Behind the robot's brush roller we need a soft edge that stops crumbs from being thrown out under the machine. It is fixed to a flat vertical face on the roller's cover.

Heights count from the floor. That face is 140 mm long and runs from 6 to 14 mm up. It stands 22.6 mm behind the roller's axis, which is 20 mm up; the roller's radius is 20 mm and it sweeps dirt rearward at 1,350 rpm. The cover floats by a few millimetres on uneven floors, so the edge will brush carpets, tile joints and a rubber dock seal. Floors may be damp. One per robot, 60,000 a year.

A flat strip is enough, so I cut it from EPDM sheet on a steel-rule die. EPDM stays flexible on damp floors.

The strip is 140 × 11 mm and as long as its carrier. It is set from 0.3 to 11.3 mm above the floor. That gives 5.3 mm of height for the glue and leaves 5.7 mm free to bend. The 0.3 mm gap keeps it from dragging on a hard floor, yet stops crumbs.

At 0.8 mm thick, the free part folds over a joint or a seal and springs back. The corners have 1 mm radii.

The part in CadQuery (millimetres):

```python
"""Roller lip, drawn lying flat: length along x, height along y, glued face on z = 0. Its centre sits 5.8 mm above the floor."""

import cadquery as cq

LIP_L = 140
LIP_H = 11
LIP_T = 0.8

result = (
    cq.Workplane("XY")
    .box(LIP_L, LIP_H, LIP_T, centered=(True, True, False))
    .edges("|Z")
    .fillet(1)
)
```
